A bed carries a measuring worm between headstock and tailstock, 12 a year. Datum: left pillar's axis, at the top face; x right, y back.

- Pillars, 20 mm seats from below: x 0 and 400. Lift screw, 16 mm: (172, 22), right through; its graduated collar, 50 across, turns on the top face.
- Worm axis: y -50.5, 75 up.
- Headstock plate at x 80: M8 bolts from below at y -78.5 and 21.5, 6 mm dowels at -60.5 and 37.5.
- Motor plate at x 20: M6 from below at y -80.5 and -35.5, dowels at -90.5 and -25.5.
- Tailstock, bolted from above: M8 at x 350 and 409, dowels at 332 and 427, all at y -16.
- From x 175 to 390 a moving column comes up to y -48.

The wheel pushes the worm back with 30 N; under 0.5 micron of give, please. Setters lift the bed by hand, so keep it light.

Every seat on this bed must keep its place to the others. I mill it from one cast-iron block, underside first, so both pillar seats come from one set-up. A casting would need a pattern for 12 pieces.

It is 490 long and 75 thick. Its front lies at y -43, 5 behind the moving column. Only at the left does a nose reach forward to y -98, under the feet of headstock and motor plate.

Three pockets from below, 50 deep, take out 6.6 kg and leave about 21. A 25 mm top and outer walls of 10 or more remain. Across its weakest section 30 N in the middle of the 400 span bends it by 0.1 micron. The push acts above the bed, so it twists it too: the headstock's half, 15 N at 112 above the bed's mid-height, works over 80 of solid iron to the left pillar and adds just under 0.1 at the worm.

The left pocket also lets the motor plate's screws in. Solid iron stays round the pillars, the lift screw and the M8 threads. Dowel holes are reamed 0.015 under size, since iron bears less press than steel. A short engraved line in front of the lift screw serves as an index for its setting.

The model, in build123d:

```python
"""Worm bed. Its origin lies on the underside at the back edge: the left pillar's axis is at x -210, y -47, and the top face at z 75."""

import math
from build123d import *

UP = (0, 0, 1)
DOWN = (0, 0, -1)
CUT = Mode.SUBTRACT
LEAD_IN = 0.5
PITCH = {3: 0.5, 4: 0.7, 5: 0.8, 6: 1, 8: 1.25, 10: 1.5, 12: 1.75, 16: 2}
CLEAR = {3: 3.4, 4: 4.5, 5: 5.5, 6: 6.6, 8: 9, 12: 13.5}
SINK = {3: 6.5, 4: 8, 5: 10, 6: 11, 8: 15, 12: 20}
IRON_PRESS = 0.015  # cast iron bears less
MODULE = 2
TEETH = 38
STARTS = 2
LEAD_ANGLE = 12
AXIAL_MODULE = MODULE / math.cos(math.radians(LEAD_ANGLE))
WHEEL_D, WORM_D = TEETH * AXIAL_MODULE, STARTS * MODULE / math.sin(math.radians(LEAD_ANGLE))
WORK_Y = 140
STROKE = 90
FLOAT = 1
MEASURE_Y = WORK_Y + STROKE - FLOAT
WORM_Y = MEASURE_Y + (WHEEL_D + WORM_D) / 2
BED_X = (-255, 235)
BED_Y = (285, 375)
BED_T = 75
BED_NOSE = (-100, 230)
PILLARS = [(-210, 328), (190, 328)]
LIFT_AT = (-38, 350)
TICK_W = 1
TICK_DEEP = 0.3
INDEX_R = 31
HEAD_X = -120
HEAD_T = 20
HEAD_SCREWS, MOTOR_PLATE_SCREWS = (-28, 72), (-30, 15)  # from the worm's axis
HEAD_DOWELS = (-10, 88)
MOTOR_PLATE_DOWELS = (-40, 25)
BED_DOWEL = 6
DOWEL_DEEP = 9
MOTOR_PLATE_X = -184
MOTOR_PLATE_T = 12
TAIL_SCREWS = [(x, 312) for x in (140, 199)]
TAIL_DOWELS = [(x, 312) for x in (122, 217)]


def facing(points, way):
    """Places whose z axis points the given way."""
    return [Plane(origin=p, z_dir=way).location for p in points]


def level(points, z):
    return [(x, y, z) for x, y in points]


def shifted(points, by):
    return [tuple(a + b for a, b in zip(p, by)) for p in points]


def about(*origin):
    """Features given in the machine's coordinates, on a piece whose own origin lies at this point."""
    return Locations(tuple(-v for v in origin))


def holes(points, way, d, depth):
    """Holes into the face that looks the given way."""
    with Locations(facing(points, way)):
        Cylinder(d / 2, depth, align=(Align.CENTER, Align.CENTER, Align.MAX), mode=CUT)


def tapped(points, way, m, depth):
    """Blind tapped holes: the thread, and the tap drill's hole three pitches deeper."""
    holes(points, way, m, depth)
    holes(points, way, round(m - PITCH[m], 1), depth + 3 * PITCH[m])


def bored(points, way, d, depth):
    """Reamed or bored holes, H7, with a lead-in."""
    holes(points, way, d, depth)
    with Locations(facing(points, way)):
        Cone(d / 2, d / 2 + LEAD_IN, LEAD_IN, align=(Align.CENTER, Align.CENTER, Align.MAX), mode=CUT)


def counterbored(points, way, m, through, sink):
    holes(points, way, CLEAR[m], through)
    holes(points, way, SINK[m], sink)


def shape(points, plane=Plane.XY, r=0):
    """A closed outline, with its corners rounded if r is given."""
    with BuildSketch(plane) as sketch:
        with BuildLine():
            Polyline(*points, close=True)
        make_face()
        if r:
            fillet(sketch.vertices(), r)
    return sketch.sketch


def rounded(w, h, r, z=0, at=(0, 0)):
    with BuildSketch(Plane.XY.offset(z)) as sketch:
        with Locations(at):
            RectangleRounded(w, h, r)
    return sketch.sketch


def tick(length):
    """An engraved line along x, under z = 0."""
    with BuildPart() as groove:
        with BuildSketch():
            SlotOverall(length, TICK_W)
        extrude(amount=-TICK_DEEP)
    return groove.part


def head_screws():
    return [(HEAD_X - HEAD_T / 2, WORM_Y + u) for u in HEAD_SCREWS]


def motor_plate_screws():
    return [(MOTOR_PLATE_X - MOTOR_PLATE_T / 2, WORM_Y + u) for u in MOTOR_PLATE_SCREWS]


def bed_dowels():
    """Two each set head plate, motor plate and tailstock on the worm's axis."""
    return [(HEAD_X - HEAD_T / 2, WORM_Y + u) for u in HEAD_DOWELS] + [(MOTOR_PLATE_X - MOTOR_PLATE_T / 2, WORM_Y + u) for u in MOTOR_PLATE_DOWELS] + TAIL_DOWELS


(x0, x1), (y0, y1), (nose_x, nose_y) = BED_X, BED_Y, BED_NOSE
with BuildPart() as bed:
    extrude(shape(shifted([(x0, nose_y), (nose_x, nose_y), (nose_x, y0), (x1, y0), (x1, y1), (x0, y1)], (0, -y1)), r=11), amount=BED_T, dir=UP)
    for x, y, w, d in ((52, 330, 130, 68), (-196, 272, 98, 64), (-90, 330, 50, 68)):  # pockets
        extrude(rounded(w, d, 11, at=(x, y - y1)), amount=50, mode=CUT)
    with about(0, y1, 0):
        bored(level(PILLARS, 0), DOWN, 20, 30)
        bored([(*LIFT_AT, BED_T)], UP, 16, BED_T)
        counterbored(level(head_screws(), 0), DOWN, 8, BED_T, 40)
        holes(level(motor_plate_screws(), BED_T), UP, CLEAR[6], BED_T)
        tapped(level(TAIL_SCREWS, BED_T), UP, 8, 18)
        bored(level(bed_dowels(), BED_T), UP, BED_DOWEL - IRON_PRESS, DOWEL_DEEP)
        with Locations(Location((LIFT_AT[0], LIFT_AT[1] - INDEX_R, BED_T), (0, 0, 90))):
            add(tick(10), mode=CUT)  # the collar's index

result = bed.part
```
